- One of four equal radiating loops of a 1.2 GHz video antenna on a balloon module.
- The module turns under its balloon, so the signal should be circularly polarised.
- Datum: the top of an upright coaxial line's shield, on its axis.
- Shield: 5 mm across, below the datum. Core: 2 mm across, standing 6 mm above it.
- Each loop is soldered at one end to the shield and at the other to the core. The four follow each other every 90°.
- The joints are potted afterwards, from 14 mm below the datum to 9 above.
- Outdoors, -75 to +40 °C, with knocks in handling and landing.
- Needed: eight a year.

A loop one wavelength long resonates, and at 1.2 GHz that is 250 mm. Tilted loops set round one axis give circular polarisation. Copper wire solders straight to the line and can be bent back after a knock; 1.4 mm wire holds its own shape.

One leg leaves the shield level, 2 mm below the datum. The wire then swings round and up, and the other leg comes down at 38° to the core, about 4 mm above the datum. Each leg runs out 69 mm along its own line, and an arc of 62 mm radius joins them. With the 2.2 mm bends this makes about 249 mm of wire.

In plan the loop sweeps 93°, so its upper end crosses above the next loop's level leg. The wire is bent, then painted, with 3 mm at each end masked, since solder doesn't take on paint.

The part in build123d (millimetres):

```python
"""Antenna lobe."""

from functools import cache
from math import cos, radians, sin, tan
from build123d import *

STALK_D = 5
CORE_D = 2
LOBE_WIRE = 1.4
LOBE_LEG = 69
LOBE_SWEEP = 93
LOBE_RISE = 38
LOBE_LEGS_Z = (-2, 3)
CUT = Mode.SUBTRACT


def bent_path(points, radii):
    """Straights through the points, with an arc of the given radius at each corner."""
    points = [Vector(p) for p in points]
    edges, last = [], points[0]
    for before, corner, after, radius in zip(points, points[1:], points[2:], radii):
        back, on = (before - corner).normalized(), (after - corner).normalized()
        reach = radius / tan(radians(back.get_angle(on)) / 2)
        edges += [Edge.make_line(last, corner + back * reach), Edge.make_tangent_arc(corner + back * reach, -back, corner + on * reach)]
        last = corner + on * reach
    return Wire(edges + [Edge.make_line(last, points[-1])])


def swept(path, d, inner=0):
    """Round wire, cord or hose along a path."""
    with BuildSketch(Plane(path @ 0, z_dir=path % 0)) as section:
        Circle(d / 2)
        if inner:
            Circle(inner / 2, mode=CUT)
    sweep(section.sketch, path)


def heading(yaw, pitch=0):
    """The direction that is turned from +y toward +x by yaw, and raised by pitch."""
    return Vector(sin(radians(yaw)) * cos(radians(pitch)), cos(radians(yaw)) * cos(radians(pitch)), sin(radians(pitch)))


def lobe_corners():
    """A lobe leaves the shield level, swings round and up, and comes back to the core."""
    low, high = Vector(1, 0, 0), heading(90 - LOBE_SWEEP, LOBE_RISE)
    shield, core = Vector(0, 0, LOBE_LEGS_Z[0]), Vector(0, 0, LOBE_LEGS_Z[1])
    crown = (shield + core) / 2 + (low + high).normalized() * (LOBE_LEG / cos(radians(low.get_angle(high)) / 2))
    start = (CORE_D / 2 + LOBE_WIRE / 2 * sin(radians(LOBE_RISE))) / cos(radians(LOBE_RISE))
    return [shield + low * (STALK_D / 2), shield + low * LOBE_LEG, crown, core + high * LOBE_LEG, core + high * start], [2.2, LOBE_LEG - 7, 2.2]


@cache
def make_antenna_lobe():
    with BuildPart() as part:
        swept(bent_path(*lobe_corners()), LOBE_WIRE)
    return part.part


result = make_antenna_lobe()
```
